- Floor of a ventilated transformer case, used indoors or outdoors. It admits the cooling air for 2.1 kW: at least 500 cm², with no way in for a 12.5 mm ball.
- Datum: middle of its underside; x right, y rearward, z up, in mm.
- Feet lie beneath from x = ±267 to ±330, with M8 bolts at (±298.5, ±170).
- Rubber mounts, 50 square, stand above the feet at (±298.5, ±110) on M10 bolts, and carry the core.
- Side panels lie against it at x = ±339.7, with M6 screws at y = 0 and ±204. Their flanges fill the cover plane outboard of x = ±319.2.
- Covers lie at y = ±264.6, with M6 screws at x = ±152. All panel screws are at z = 12.5; no loose nuts.
- Supply conduit: 50.4 opening at (70, -225).
- Ground bar, 180 x 31.75, lies along y at (-238, -160), on two M8 studs welded to the floor at y = -236 and -84. The studs are separate parts and need no holes.
- 2,000 a year; no money for large dies.

This floor has to breathe and tie four walls together, but the core's weight passes straight through it into the feet. Thin sheet will do: 1.52 mm DC01, turret punched, bent and powder coated.

One punch makes all 126 slots, 50 x 10 mm: 126 x 4.79 = 603 cm². Their field sits 30 mm behind the middle. Centred, it would leave under 2 mm of sheet beside the conduit's knockout. The outermost slots end at x = ±217.5, 4.6 mm clear of the ground bar.

Four flanges turn up 25 mm to take the panels. The front and rear ones are 636 mm long, so they stop 1.2 mm short of the side panels' flanges, which lie in the same plane. At each panel screw a collar is drawn 1.5 mm inward. With the sheet it gives 3 mm of thread, three turns of M6, where the bare sheet would give one and a half.

The part in CadQuery (millimetres):

```python
"""Bottom pan. The slotted floor"""

from math import sqrt
import cadquery as cq

WIDTH = 686
DEPTH = 533  # over the covers
SHEET = 1.52  # 16 gauge
SHEET_R = SHEET  # inside the bends of hood, sides and pan
BEND = SHEET + SHEET_R
COVER_T = 1.9
RELIEF = 2  # notch at the end of a bend
SCREW_PILOT = 5.5
COLLAR_H = 1.5
SLOT_L, SLOT_W = 50, 10  # all vents
HOOD_PLAY = 0.25  # at each end, before the powder
FOOT_H = 76
ANCHOR_X = 298.5
FOOT_BOLT_Y = 170
SIDE_X = WIDTH / 2 - SHEET - HOOD_PLAY  # outside of a side panel
FRAME_Y = DEPTH / 2 - COVER_T  # the flanges that the covers lie on
SIDE_SCREW_YS = (-204, 0, 204)
PAN_SCREW_Z = 88.5
COVER_SILL_SCREW_X = 152
PAN_X = SIDE_X - SHEET
PAN_FLANGE, PAN_SILL_W = 25, 636
PAN_SLOT_PITCH, PAN_SLOT_COUNT, PAN_SLOT_Y = (25, 58), (18, 7), 30  # 600 cm2 of inlet
KNOCKOUT_H = 1
SUPPLY_KNOCKOUT, SUPPLY_X, SUPPLY_Y = 50.4, 70, -225  # conduit of 1 1/2 in through the pan
CLEAR = {6: 6.6, 8: 9, 10: 11, 12: 13.5}  # holes for bolts
MOUNT_Y = 110


def edge_flange(length, height):
    """A flange of the case with its bend. The root lies along x, on sheet from z = 0 up; it runs out to +y and turns up."""
    c = sqrt(0.5)
    return (
        cq.Workplane("YZ")
        .moveTo(0, 0)
        .threePointArc((BEND * c, BEND - BEND * c), (BEND, BEND))
        .lineTo(BEND, height)
        .lineTo(SHEET_R, height)
        .lineTo(SHEET_R, BEND)
        .threePointArc((SHEET_R * c, BEND - SHEET_R * c), (0, SHEET))
        .close()
        .extrude(length / 2, both=True)
    )


root_x, root_y, screw_z = PAN_X - BEND, FRAME_Y - BEND, PAN_SCREW_Z - FOOT_H
sill = edge_flange(PAN_SILL_W, PAN_FLANGE).translate((0, root_y, 0))
end = edge_flange(2 * root_y, PAN_FLANGE).translate((0, root_x, 0))

pan = (
    cq.Workplane("XY")
    .rect(2 * root_x, 2 * root_y)
    .extrude(SHEET)
    .rarray(PAN_SILL_W + RELIEF, 2 * root_y, 2, 2)
    .slot2D(2 * RELIEF, RELIEF, 90)
    .cutBlind(SHEET)
    .rarray(2 * ANCHOR_X, 2 * MOUNT_Y, 2, 2)
    .circle(CLEAR[10] / 2)
    .cutBlind(SHEET)
    .rarray(2 * ANCHOR_X, 2 * FOOT_BOLT_Y, 2, 2)
    .circle(CLEAR[8] / 2)
    .cutBlind(SHEET)
    .moveTo(SUPPLY_X, SUPPLY_Y)
    .circle(SUPPLY_KNOCKOUT / 2)
    .extrude(SHEET + KNOCKOUT_H)
    .moveTo(SUPPLY_X, SUPPLY_Y)
    .circle(SUPPLY_KNOCKOUT / 2)
    .cutBlind(KNOCKOUT_H)
    .center(0, PAN_SLOT_Y)
    .rarray(*PAN_SLOT_PITCH, *PAN_SLOT_COUNT)
    .slot2D(SLOT_L, SLOT_W, 90)
    .cutBlind(SHEET)
)

for angle in (0, 180):
    pan = pan.union(sill.rotate((0, 0, 0), (0, 0, 1), angle))
    pan = pan.union(end.rotate((0, 0, 0), (0, 0, 1), angle - 90))

pilots = []
for s in (-1, 1):
    side = cq.Plane((s * PAN_X, 0, screw_z), (0, 1, 0), (-s, 0, 0))
    pilots.append((side, [(y, 0) for y in SIDE_SCREW_YS]))
    front = cq.Plane((0, s * FRAME_Y, screw_z), (1, 0, 0), (0, -s, 0))
    pilots.append((front, [(x, 0) for x in (-COVER_SILL_SCREW_X, COVER_SILL_SCREW_X)]))

for plane, points in pilots:
    # Drawn out of the sheet round a screw's pilot hole.
    collars = (
        cq.Workplane(plane)
        .workplane(offset=SHEET)
        .pushPoints(points)
        .circle((SCREW_PILOT + SHEET) / 2)
        .extrude(COLLAR_H)
    )
    holes = cq.Workplane(plane).pushPoints(points).circle(SCREW_PILOT / 2).extrude(SHEET + COLLAR_H)
    pan = pan.union(collars).cut(holes)

result = pan
```
